The streamlined body of an antenna that folds into a vehicle's deck. x runs outward from the pivot, z up from it when folded.

- An aluminium spar carries the load: 22 mm wide, z 14 to 30, out to x 295, with a hub 36 mm square at the pivot.
- A 10 mm plate and the antenna head follow from x 355. Both are ovals 58 x 40 mm, centred at z 28. The head's tenon, 24 x 16 mm, reaches back to x 335.
- A 3 mm aerial cable runs from the tenon to x 40, 20 mm to one side, and must be replaceable.
- The recess is 62 mm wide, and 61 mm at the deck. Its rest pad tops out at z 8, the deck at z 32.5.
- Raised at 3 knots, the whole antenna sees about 23 N.
- Sea water, sun; 20 a year.

Since the spar takes the bending out to x 295, this piece can be a shell round it. From there the nylon carries the head alone, but lightly: even all 23 N at the antenna's tip, x 470, make 4 N m and about 0.4 MPa, where printed nylon bears over 40. It needs an oval outside, a stepped slot, a socket and a curved cable way. At 20 a year, printing in nylon powder gives all of these in one piece without tooling.

The outside continues the head's 58 x 40 mm oval, which leaves 1.5 mm each side at the deck. Over most of its length the top is cut down to z 33 to 37, near deck level. It sweeps up to full height only toward the head.

The spar drops into a slot with 0.3 mm of play each side, on a 6 mm floor. Two M4 screws from below hold it. The tenon's socket is 21 mm deep, with one more M4.

The cable lies in a 6 mm channel beside the spar. A slit underneath lets the 3 mm cable snap in. It runs on to the end at x 355, so the cable comes out with the head once the head's M4 is undone, and the mast stays on its spar.

The slit is 2.5 mm wide, 0.5 mm less than the cable. Printed nylon varies by about 0.3 mm, so the slit comes out at 2.8 mm at most and still holds the cable. One of 2.8 mm could come out at 3.1 mm and let the cable drop. Where the slit prints too tight, it is eased with a file.

CAD program (FreeCAD, mm):

```python
"""Antenna mast."""

import math
import FreeCAD as App
import Part
from FreeCAD import Vector

MAST_W, MAST_H, MAST_RISE, MAST_FROM, MAST_TO = 58, 40, 28, -23, 355
SCOOP_ZS, SCOOP_XS, SCOOP_R = (33, 37), (285, 325), 80
SPAR_W = 22
SPAR_ZS = (14, 30)
SPAR_TO = 295
SPAR_HUB_W = 36
SPAR_HUB_L = 36
GROUND_T = 10
TENON_W = 24
TENON_H = 16
TENON_L = 30
COAX_Y, COAX_DROP_X, COAX_SLIT_Y, COAX_SLIT_W = 20, 40, 9, 2.5  # the slit holds a 3 mm cable even if it prints 0.3 wide
X = Vector(1, 0, 0)
Z = Vector(0, 0, 1)
SCREW_D = 4
CLEARANCE = 4.5


def drill(piece, bores):
    """Cuts the holes from the piece that is being built."""
    r, mouth = CLEARANCE / 2, 2.24 * SCREW_D / 2
    for at, depth in bores:
        piece = piece.cut(Part.makeCylinder(r, depth + 2, at - Z, Z))
        piece = piece.cut(Part.makeCone(mouth, r, mouth - r, at, Z))
    return piece


def outline(corners, z):
    """A face at height z from corners (x, y, radius)."""
    points = [Vector(x, y, z) for x, y, _ in corners]
    ends, arcs = [], []
    for i, (_, _, radius) in enumerate(corners):
        p = points[i]
        if not radius:
            ends.append((p, p))
            arcs.append(None)
            continue
        a = (points[i - 1] - p).normalize()
        b = (points[(i + 1) % len(points)] - p).normalize()
        half = a.getAngle(b) / 2
        start, end = p + a * (radius / math.tan(half)), p + b * (radius / math.tan(half))
        middle = p + (a + b).normalize() * (radius / math.sin(half) - radius)
        ends.append((start, end))
        arcs.append(Part.Arc(start, middle, end).toShape())
    edges = []
    for i, arc in enumerate(arcs):
        edges.append(Part.LineSegment(ends[i - 1][1], ends[i][0]).toShape())
        if arc:
            edges.append(arc)
    return Part.Face(Part.Wire(edges))


def mast_section():
    """An oval of four arcs about the mast's middle."""
    small, half_w, half_h = 15, MAST_W / 2, MAST_H / 2
    offset = half_w - small
    large = (offset**2 + half_h**2 - small**2) / (2 * (half_h - small))
    joint = Vector(offset, 0, 0) + Vector(offset, large - half_h, 0).normalize() * small
    y, z = joint.x, joint.y
    right_low = Vector(MAST_FROM, y, MAST_RISE - z)
    right_high = Vector(MAST_FROM, y, MAST_RISE + z)
    left_high = Vector(MAST_FROM, -y, MAST_RISE + z)
    left_low = Vector(MAST_FROM, -y, MAST_RISE - z)
    arcs = [
        Part.Arc(right_low, Vector(MAST_FROM, half_w, MAST_RISE), right_high),
        Part.Arc(right_high, Vector(MAST_FROM, 0, MAST_RISE + half_h), left_high),
        Part.Arc(left_high, Vector(MAST_FROM, -half_w, MAST_RISE), left_low),
        Part.Arc(left_low, Vector(MAST_FROM, 0, MAST_RISE - half_h), right_low),
    ]
    return Part.Face(Part.Wire([arc.toShape() for arc in arcs]))


def spar_outline(play=0):
    hub_x, hub_y = (SPAR_HUB_L + play) / 2, (SPAR_HUB_W + play) / 2
    end, side = SPAR_TO + play / 2, (SPAR_W + play) / 2
    return outline([
        (-hub_x, -hub_y, 0), (hub_x, -hub_y, 0), (hub_x, -side, 6.2), (end, -side, 0),
        (end, side, 0), (hub_x, side, 6.2), (hub_x, hub_y, 0), (-hub_x, hub_y, 0),
    ], SPAR_ZS[0])


part = mast_section().extrude(X * (MAST_TO - MAST_FROM))

top = MAST_RISE + MAST_H / 2 + 1
scoop_start = Vector(SCOOP_XS[0], -MAST_W, SCOOP_ZS[1])
scoop_end = Vector(SCOOP_XS[1], -MAST_W, top)
chord = scoop_end - scoop_start
sagitta = SCOOP_R - math.sqrt(SCOOP_R**2 - (chord.Length / 2) ** 2)
scoop_middle = (scoop_start + scoop_end) * 0.5 + Vector(chord.z, 0, -chord.x).normalize() * sagitta
scoop_lines = Part.makePolygon([
    scoop_end,
    Vector(MAST_FROM, -MAST_W, top),
    Vector(MAST_FROM, -MAST_W, SCOOP_ZS[0]),
    scoop_start,
])
scoop_arc = Part.Arc(scoop_start, scoop_middle, scoop_end).toShape()
scoop = Part.Face(Part.Wire(scoop_lines.Edges + [scoop_arc]))
part = part.cut(scoop.extrude(Vector(0, 2 * MAST_W, 0)))

part = part.cut(spar_outline(0.6).extrude(Z * MAST_H))
hub_w = SPAR_HUB_W + 0.6
part = part.cut(Part.makeBox(SPAR_HUB_L / 2 + 0.5 - MAST_FROM, hub_w, 2 * MAST_H, Vector(MAST_FROM, -hub_w / 2, 0)))

# The radome's socket and the aerial cable's way
socket_l, socket_w, socket_h = TENON_L - GROUND_T + 1, TENON_W + 0.3, TENON_H + 0.3
socket = Part.makeBox(socket_l, socket_w, socket_h, Vector(MAST_TO - socket_l, -socket_w / 2, MAST_RISE - socket_h / 2))
socket = socket.makeFillet(3, [e for e in socket.Edges if abs(e.Length - socket_l) < 1e-6])
part = part.cut(socket)

way_l, way_w, way_h = MAST_TO - TENON_L + GROUND_T - SPAR_TO + 3 - 6, COAX_Y + 7, 10
way_x = (SPAR_TO + MAST_TO - TENON_L + GROUND_T) / 2 + 1.5
part = part.cut(Part.makeBox(way_l, way_w, way_h, Vector(way_x - way_l / 2, COAX_Y / 2 - way_w / 2, MAST_RISE - 2 - way_h / 2)))
part = part.cut(Part.makeCylinder(3, SPAR_TO + 8 - COAX_DROP_X, Vector(COAX_DROP_X, COAX_Y, MAST_RISE - 4), X))
part = part.cut(Part.makeBox(22, 7, MAST_H, Vector(COAX_DROP_X + 4 - 11, COAX_Y - 3.5, MAST_RISE - MAST_H)))

# the cable snaps in through a slit underneath
half = COAX_SLIT_W / 2
bend_x, bend_to = MAST_TO - TENON_L, SPAR_TO + 5
shift = half * math.tan(math.atan2(COAX_Y - COAX_SLIT_Y, bend_x - bend_to) / 2)
slit = outline([
    (MAST_TO, COAX_SLIT_Y + half, 0),
    (bend_x + shift, COAX_SLIT_Y + half, TENON_L - half),
    (bend_to + shift, COAX_Y + half, TENON_L + half),
    (COAX_DROP_X, COAX_Y + half, 0),
    (COAX_DROP_X, COAX_Y - half, 0),
    (bend_to - shift, COAX_Y - half, TENON_L - half),
    (bend_x - shift, COAX_SLIT_Y - half, TENON_L + half),
    (MAST_TO, COAX_SLIT_Y - half, 0),
], MAST_RISE - 4)
part = part.cut(slit.extrude(Z * -MAST_H))

underside = MAST_RISE - MAST_H / 2
SPAR_SCREWS = [(Vector(x, 0, underside), SPAR_ZS[0] - underside) for x in (80, 260)]
RADOME_SCREW = [(Vector(MAST_TO - 12, 0, underside), (MAST_H - TENON_H) / 2)]
part = drill(part, SPAR_SCREWS + RADOME_SCREW)

result = part.removeSplitter()
Part.show(result)
```
